Each flank of the electrics box between a mobile robot's base and its tote deck needs a wall that also props up the deck; with two per robot, 100 are needed a year. From the drive axle (x forward), the centreline and the floor, the base's top plate lies at z 210 and the deck's underside at z 365, both with 4.5 mm holes at x -22, 110 and 255 and y ±204; the front wall's back is at x 376, electrics reach out to y ±187, the deck overhangs to y ±235, and behind x -125 the wall must turn in to close the gap to a pedestal whose flanks lean in from y ±153 at the foot to ±149 at the deck. Deck and full tote weigh 45 kg, of which one wall takes up to 220 N, indoors and with cardboard dust about.

The 220 N is small for a folded wall, so handling and flatness set the thickness: 2 mm mild steel, laser-cut, bent, rolled at the rear and powder-coated.

Flanges 27 mm wide at top and bottom meet plate and deck. Each has three 5.4 mm holes for pressed-in M4 nuts, because 2 mm of steel holds too little thread and nobody can reach a loose nut inside the closed box.

The rear corner is rolled to R45 outside and ends at y 158, 5 mm from the pedestal at the foot and 9 mm at the deck. The flanges stop 8 mm before the curve, since a flange on the inside of the curve can't follow it without being shrunk or notched. The curved part is 4 mm shorter at top and bottom, to clear plate and deck. The steel alone therefore doesn't close the gap: cardboard dust would get in through slits of 4 mm above and below the curve and 5 to 9 mm beside the pedestal. So a self-adhesive sponge rubber strip, 20 mm wide and 6 mm thick, is stuck inside along these edges, once the pedestal is complete and before the deck goes on. It reaches 2 mm further than each slit is wide, and is pressed by that much against plate, deck and pedestal. At the widest slit that takes 11 mm of its width, and 9 mm still hold on the wall. Each wall needs about 0.35 m of strip.

Everything is symmetrical about mid-height. Turned over, the same piece fits the other flank.

The model, in build123d:

```python
"""Housing side."""

import math
from functools import cache
from build123d import *

CLINCH = {4: (5.4, 7.9, 2), 6: (8.7, 11, 4)}
SLAB_Z = 190
SLAB_T = 20
SLAB_TOP = SLAB_Z + SLAB_T
HOUSING_T, HOUSING_HALF_W, HOUSING_REAR, HOUSING_FRONT, HOUSING_R, HOUSING_FLANGE = 2, 222, -141, 378, 45, 27
HOUSING_SCREWS_X = (-22, 110, 255)
HOUSING_SCREW_Y = 204
TRAY_Z = 365
BAND_RETURN_Y = 158
HIGH = (Align.CENTER, Align.CENTER, Align.MAX)


def drill(places, d, depth, above=0.0):
    """Holes that go in against each place's z axis."""
    with Locations(*[at * Pos(0, 0, above) for at in places]):
        Cylinder(d / 2, depth + above, align=HIGH, mode=Mode.SUBTRACT)


def rounded_edges(corners, closed):
    """Lines and arcs through (x, y, radius) corners."""
    points, edges, stops = [Vector(c[0], c[1]) for c in corners], [], []
    for k, (b, corner) in enumerate(zip(points, corners)):
        r = corner[2] if len(corner) > 2 and (closed or 0 < k < len(points) - 1) else 0
        u, v = (points[k - 1] - b).normalized(), (points[(k + 1) % len(points)] - b).normalized()
        half = math.acos(max(-1, min(1, u.dot(v)))) / 2
        stops.append((b + u * (r / math.tan(half)), b + (u + v).normalized() * (r / math.sin(half) - r), b + v * (r / math.tan(half))) if r else (b, None, b))
    for k, (start, middle, end) in enumerate(stops):
        if middle is not None:
            edges.append(Edge.make_three_point_arc(start, middle, end))
        if closed or k < len(stops) - 1:
            edges.append(Edge.make_line(end, stops[(k + 1) % len(stops)][0]))
    return edges


def outline(*corners):
    """A flat face through (x, y) or (x, y, radius) corners, looking up."""
    area = sum(a[0] * b[1] - a[1] * b[0] for a, b in zip(corners, [*corners[1:], corners[0]]))
    return Face(Wire(rounded_edges(corners if area > 0 else corners[::-1], True)))


def bent_section(t, *corners):
    """The section of a bent sheet: (x, y, inner radius) corners of its middle line."""
    points, sides = [Vector(c[0], c[1]) for c in corners], []
    normals = [Vector(0, 0, 1).cross((b - a).normalized()) for a, b in zip(points, points[1:])]
    for side in (1, -1):
        row = []
        for k, point in enumerate(points):
            before, after = normals[max(k - 1, 0)], normals[min(k, len(normals) - 1)]
            moved = point + (before + after) * (side * t / 2 / (1 + before.dot(after)))
            inside = before.cross(after).Z * side > 0
            row.append((moved.X, moved.Y, corners[k][2] + (0 if inside else t) if len(corners[k]) > 2 else 0))
        sides += row[::side]
    return outline(*sides)


HOUSING_HALF_H = (TRAY_Z - SLAB_TOP) / 2


@cache
def make_housing_side():
    """About its middle height, so that it serves both sides."""
    y, z, toe = HOUSING_HALF_W - HOUSING_T / 2, HOUSING_HALF_H - HOUSING_T / 2, HOUSING_HALF_W - HOUSING_FLANGE
    flange_from, flange_to = HOUSING_REAR + HOUSING_R + 8, HOUSING_FRONT - HOUSING_T - 0.5
    with BuildPart() as side:
        extrude(Plane.YZ.offset(flange_from) * bent_section(HOUSING_T, (toe, -z), (y, -z, 2), (y, z, 2), (toe, z)), flange_to - flange_from)
        extrude(bent_section(HOUSING_T, (flange_from + 1, y), (HOUSING_REAR + HOUSING_T / 2, y, HOUSING_R - HOUSING_T), (HOUSING_REAR + HOUSING_T / 2, BAND_RETURN_Y)), HOUSING_HALF_H - 2 * HOUSING_T, both=True)  # a sponge rubber strip inside seals its free edges
        drill([Pos(x, HOUSING_SCREW_Y, HOUSING_HALF_H) for x in HOUSING_SCREWS_X], CLINCH[4][0], 2 * HOUSING_HALF_H)
    return side.part


result = make_housing_side()
```
